This block joins the upright shoulder shaft of a handling arm to the plate that carries the arm. Datum: the shaft's axis and the block's underside.
- The 42CrMo4 shaft comes from below. Its 79.8 mm collar ends 20 mm up, and a 59.8 mm spigot goes on to 30 mm.
- The joint is permanent. Shaft and block are then quenched and tempered as one, and the shaft's seats and the block's upper face are ground in one holding.
- The arm's plate, 200 x 180 x 15 mm, lies at 40 mm, square to the shaft. Four countersunk M12 x 40 screws hold it, at ±65 mm along the arm and ±35 mm across.
- A striker 110 mm wide is screwed to the rear, 98 mm behind the axis, by two M8 screws, 64 mm apart and 15 mm up, that reach 12 mm in.
- Tilting moment 3.6 kN m; torque from the striker 945 N m.
- 60 a year.

Welding from both faces makes the joint permanent, so the block must weld well and stay tough through the furnace. S355 does both. It is sawn from flat bar and milled to 198 x 110 x 40 mm, with 0.3 mm more left on the upper face for the grinding after the furnace; the width matches the striker's.

From below, an 80 mm bore 20 mm deep takes the collar, with a 9 mm bevel for the main weld. Above it a 60 mm bore takes the spigot and leaves 10 mm of depth for a fillet weld on top. At the collar (Z = 50,300 mm³) the bending stress is 3.6 kN m / Z = 72 MPa.

The two welds would shut in a pocket of air. A 3 mm vent, 36 mm from the axis, opens it for the furnace.

The M12 threads run right through, and the plate's screws fill 25 mm of them. The M8 threads are 15 mm deep.

The model, in CadQuery:

```python
"""Shaft hub."""

import cadquery as cq

PITCH = {4: 0.7, 5: 0.8, 6: 1, 8: 1.25, 10: 1.5, 12: 1.75, 16: 2}
TAP_DRILL = {4: 3.3, 5: 4.2, 6: 5, 8: 6.8, 10: 8.5, 12: 10.2, 16: 14}
UCF212 = dict(bore=60, side=175, bolts=143, hole=19, flange=18, boss=150, height=48, seal=118, ring=76, foot=3.6, top=68.7, balls=29, grub=10,
              recess=(161.9, 4))  # the shaft's bearing unit; only its bore counts here, as the spigot's nominal size
SHAFT_COLLAR = 80
SHAFT_COLLAR_IN = 20
SHAFT_BEVEL = 9
HUB_BACK = 98
HUB_FRONT = 100
HUB_W = 110
HUB_T = 40
HUB_SCREWS = (130, 70)
HUB_VENT, HUB_VENT_X = 3, 36  # airs the gap between the shaft's two welds in the furnace
STRIKER_SCREWS = 64
STRIKER_SCREW_Z = 15
STRIKER_THREAD = 15


def corners(a, b):
    return [(i * a / 2, j * b / 2) for i in (-1, 1) for j in (-1, 1)]


def pair(span):
    return -span / 2, span / 2


HUB_HOLES = corners(*HUB_SCREWS)


def blind_threads(body, d, points, depth):
    """Tapped at the major diameter, and drilled three pitches deeper."""
    return (
        body.pushPoints(points).hole(d, depth)
        .pushPoints(points).hole(TAP_DRILL[d], depth + 3 * PITCH[d])
    )


piece = (
    cq.Workplane("XY", origin=(-HUB_BACK, 0, 0))
    .box(HUB_BACK + HUB_FRONT, HUB_W, HUB_T, centered=(False, True, False))
    .faces(">Z").workplane(origin=(0, 0, 0))
    .hole(UCF212["bore"])
    .faces("<Z").workplane(origin=(0, 0, 0))
    .cskHole(SHAFT_COLLAR, SHAFT_COLLAR + 2 * SHAFT_BEVEL, 90, depth=SHAFT_COLLAR_IN)
    .faces(">Z").workplane(origin=(0, 0, 0))
    .pushPoints([(HUB_VENT_X, 0)]).hole(HUB_VENT)
    .pushPoints(HUB_HOLES).hole(12)
)
piece = blind_threads(
    piece.faces("<X").workplane(origin=(0, 0, STRIKER_SCREW_Z)),
    8, [(y, 0) for y in pair(STRIKER_SCREWS)], STRIKER_THREAD,
)

result = piece
```
